The top of a drone motor's rotor joins three things: a steel magnet ring of 66.8 mm bore and 70 mm outside, whose upper edge is 33 mm above the motor's mounting face; a shaft with a 10.03 mm press seat and a 12 mm head that rests on the top, 43 mm up; and a propeller hub on that top face, held by two M3 screws on a 19 mm circle that reach 7.5 mm in. Below it stand fixed parts: a bearing tube 24 mm across and 32 mm high, coils within 58 mm across up to 31.5 mm, and a 62 mm stator up to 28 mm, while the magnets end at 29 mm. It passes on 60 N of upward thrust and 1.6 N m at 5,500 rpm, must let cooling air out, and is needed 1,200 times a year.

Everything here must run true to the shaft, so I turn the ring's spigot and the shaft's seat in one chucking, from 6061-T6. Thrust pulls the cap up against the shaft's head, so the press fit doesn't have to carry it.

The spigot is 66.9 mm across, 0.1 mm over the ring's bore, and 4 mm long; it ends where the magnets begin. The centre is a 26 mm boss that reaches down to 33.5 mm, 1.5 mm above the bearing tube. That gives the shaft a seat and the M3 screws a thread 9.5 mm deep.

Around the boss the cap is hollowed to a ceiling at 39 mm, which saves mass and leaves 7.5 mm over the coils. The crown slopes from a 32 mm flat to the rim and is 2.2 to 4 mm thick over the hollow. Twelve 3 mm holes through the rim let the air out.

CAD program (FreeCAD, mm):

```python
"""Bell cap."""

from math import cos, radians, sin
import FreeCAD as App
import Part
from FreeCAD import Vector

LEAD_IN = 0.5
M3 = 3
MOTOR_D, MOTOR_H = 70, 43
RING_BORE = 66.8
RING_TOP = 33
CAP_LOW, CAP_BORE_D, CAP_HUB_Z, CAP_HUB_D, CAP_CEILING, CAP_RIM_Z, CAP_FLAT_D = 29, 64, 33.5, 26, 39, 41, 32
CAP_PRESS, CAP_VENTS, CAP_VENT_D, CAP_VENT_Z = 0.1, 12, 3, 36.4
SHAFT_SEAT_D = 10
PROP_PCD = 19


def polar(r, angle):
    """The point r out along a ray."""
    a = radians(angle)
    return r * cos(a), r * sin(a)


def circle_of(d, count, start=0):
    return [polar(d / 2, start + k * 360 / count) for k in range(count)]


PROP_SCREWS = circle_of(PROP_PCD, 2)
EDGE = 0.3
CAP_OUTSIDE = [((RING_BORE + CAP_PRESS) / 2 - EDGE, CAP_LOW), ((RING_BORE + CAP_PRESS) / 2, CAP_LOW + LEAD_IN), ((RING_BORE + CAP_PRESS) / 2, RING_TOP),
               (MOTOR_D / 2, RING_TOP), (MOTOR_D / 2, CAP_RIM_Z - 1), (MOTOR_D / 2 - 1, CAP_RIM_Z), (CAP_FLAT_D / 2, MOTOR_H)]
CAP_INSIDE = [(SHAFT_SEAT_D / 2 + LEAD_IN, MOTOR_H), (SHAFT_SEAT_D / 2, MOTOR_H - LEAD_IN), (SHAFT_SEAT_D / 2, CAP_HUB_Z),
              (CAP_HUB_D / 2, CAP_HUB_Z), (CAP_HUB_D / 2, CAP_CEILING),
              (CAP_BORE_D / 2, CAP_CEILING), (CAP_BORE_D / 2, CAP_LOW)]


def half_section(points):
    corners = [Vector(x, 0, z) for x, z in points]
    return Part.Face(Part.makePolygon(corners + corners[:1]))


cap = half_section(CAP_OUTSIDE + CAP_INSIDE).revolve(Vector(0, 0, 0), Vector(0, 0, 1), 360)

screws = [Part.makeCylinder(M3 / 2, MOTOR_H, Vector(x, y, CAP_LOW - 1)) for x, y in PROP_SCREWS]
vents = [Part.makeCylinder(CAP_VENT_D / 2, 10, Vector(x, y, CAP_VENT_Z), Vector(x, y, 0))
         for x, y in circle_of(CAP_BORE_D - 10, CAP_VENTS)]

result = cap.cut(screws + vents)
Part.show(result)
```
